Two sprung balls, pressed together, hold a fishing line under a drone until a 1.5 mm wire loop is pulled down between them. This piece guides one of them. Its datum is the plane where the balls touch, and distances run outward along its axis. The ball is 7 mm across and must always reach its partner, yet never fall out. A plastic liner, 8.58 mm outside, runs back to 12 mm. A spring and an M10 x 1 adjusting screw follow, the screw's thread beginning between 18 and 22.5 mm. The housing has a 10.4 mm bore from 4 to 7 mm and a 12 mm bore from 7 to 25 mm. A 2 mm dowel crosses at 10 mm, centred 6.25 mm off the axis, and must hold 47 N outward. The loop may be dragged sideways in salt water. Make 600 a year.

Everything here is round about one axis, so it is turned in a single job from 316 stainless, which stands salt water and a steel loop rubbing on it.

At the front a 6.6 mm lip retains the 7 mm ball. It sits 0.2 mm clear of the ball when the two balls touch, so they always meet. The nose starts 1.7 mm back from the datum, leaving 3.4 mm between the pair for the wire, and slopes away at 45° so that a loop pulled aside slides off.

Behind the lip an 8.5 mm seat grips the liner. A 9 mm bore clears the spring, and 9 mm of M10 x 1 thread runs in from the outer end.

Outside, the 12.1 mm body presses into the housing up to a shoulder at 7 mm. A groove at 10 mm, 2.15 mm wide and 10.3 mm across its floor, takes the dowel. It lies over the liner's seat, where 0.9 mm of wall remains, and not over the thread.

CAD program (FreeCAD, mm):

```python
"""Release barrel. z runs outward from where the balls touch. The lip keeps the ball in, and stands back so that the balls always meet.
The nose slopes away at 45 degrees, clear of a loop that is pulled to one side; the outside is knurled, but drawn smooth here."""

import math
import FreeCAD as App
import Part
from FreeCAD import Vector

CORE = {2.5: 2.05, 3: 2.5, 10: 9}
BREAK = 0.3
BALL_D = 7
ADJUST_D = 10
BARREL_D, BARREL_FROM, BARREL_TO, BARREL_PRESS = 12, 1.7, 25, 0.1
BARREL_NOSE_D, BARREL_SHOULDER = 10, 7
BARREL_GROOVE_X, BARREL_GROOVE_W, BARREL_GROOVE_D = 10, 2.15, 10.3
LINER_SEAT = 8.5
LINER_TO = 12
LIP_D = 6.6
LIP_BACK = 0.2
ADJUST_TIP = 18.5
ADJUST_IN = 0.5
BARREL_THREAD = ADJUST_TIP - ADJUST_IN - 2


def turned(*profile):
    """A half section (r, z) to revolve about z."""
    points = [Vector(r, 0, z) for r, z in profile]
    return Part.Face(Part.makePolygon(points + points[:1]))


LIP_Z = BALL_D / 2 - math.sqrt((BALL_D / 2) ** 2 - (LIP_D / 2) ** 2) - LIP_BACK
BARREL_R = (BARREL_D + BARREL_PRESS) / 2
BARREL_NOSE = [(LIP_D / 2 + BREAK, BARREL_FROM), (BARREL_NOSE_D / 2, BARREL_FROM + (BARREL_NOSE_D - LIP_D) / 2 - BREAK), (BARREL_NOSE_D / 2, BARREL_SHOULDER),
               (BARREL_R - BREAK, BARREL_SHOULDER), (BARREL_R, BARREL_SHOULDER + BREAK)]
BARREL_GROOVE = [(BARREL_R, BARREL_GROOVE_X - BARREL_GROOVE_W / 2), (BARREL_GROOVE_D / 2, BARREL_GROOVE_X - BARREL_GROOVE_W / 2),
                 (BARREL_GROOVE_D / 2, BARREL_GROOVE_X + BARREL_GROOVE_W / 2), (BARREL_R, BARREL_GROOVE_X + BARREL_GROOVE_W / 2)]
BARREL_SEAT = [(CORE[ADJUST_D] / 2, LINER_TO + 1), (LINER_SEAT / 2, LINER_TO), (LINER_SEAT / 2, LIP_Z + (LINER_SEAT - LIP_D) / 2), (LIP_D / 2, LIP_Z)]

barrel = turned((LIP_D / 2, BARREL_FROM), *BARREL_NOSE, *BARREL_GROOVE, (BARREL_R, BARREL_TO), (ADJUST_D / 2, BARREL_TO), (ADJUST_D / 2, BARREL_THREAD),
                (CORE[ADJUST_D] / 2, BARREL_THREAD), *BARREL_SEAT).revolve(Vector(0, 0, 0), Vector(0, 0, 1), 360)

result = barrel
Part.show(result)
```
